A 0.6 kg bench instrument stands on six of these, so 120,000 are needed a year. Each goes into a 6.0 mm hole in a plastic floor 2.2 mm thick and has to keep the floor's underside 2 mm off the bench, because cooling air enters there. Round the hole the underside is flat for 15 mm, and 5 mm is free above the floor. When a user presses the lid latch, a front foot carries up to 11 N. The foot must grip a smooth bench, stay in when the unit is dragged, and stand wiping with 70% ethanol.

Grip and a push-in fit both call for rubber, so the foot is one compression moulding in NBR with no screw or glue.

The pad is 2 mm thick, which sets the air gap, and 14 mm across at the top, just inside the flat area. Its lower edge is rounded. The neck is 6 mm in diameter and 2.2 mm long, and so fills the hole.

Above it a barb stands out 0.8 mm all round. Its tip narrows to 4.4 mm, which enters the hole easily and squeezes the barb through. The barb's underside is square, so it resists pulling out. It rises 3 mm above the floor. The undercut is small enough to strip from the mould.

CAD program (OpenSCAD, mm):

```openscad
// Foot.

$fn = 96;

WALL = 2.2;
FOOT_H = 2;
FOOT_NECK = 6;
FLOOR_Z = FOOT_H + WALL;

BOTTOM_R = 6;
TOP_R = 7;
EDGE_R = 1;

neck = FOOT_NECK / 2;

// Points of the rounded bottom edge, from the flat bottom up to the sloping side.
function bottom_edge(steps = 16) =
    let (
        slope = atan2(FOOT_H, TOP_R - BOTTOM_R),
        x = BOTTOM_R - EDGE_R * tan(slope / 2)
    )
    [for (i = [0 : steps])
        let (a = -90 + slope * i / steps)
        [x + EDGE_R * cos(a), EDGE_R + EDGE_R * sin(a)]];

module foot() {
    rotate_extrude()
        polygon(concat(
            [[0, 0]],
            bottom_edge(),
            [
                [TOP_R, FOOT_H],
                [neck, FOOT_H],
                [neck, FLOOR_Z],
                [neck + 0.8, FLOOR_Z],
                [neck + 0.8, FLOOR_Z + 0.5],
                [neck - 0.8, FLOOR_Z + 3],
                [0, FLOOR_Z + 3]
            ]
        ));
}

foot();
```
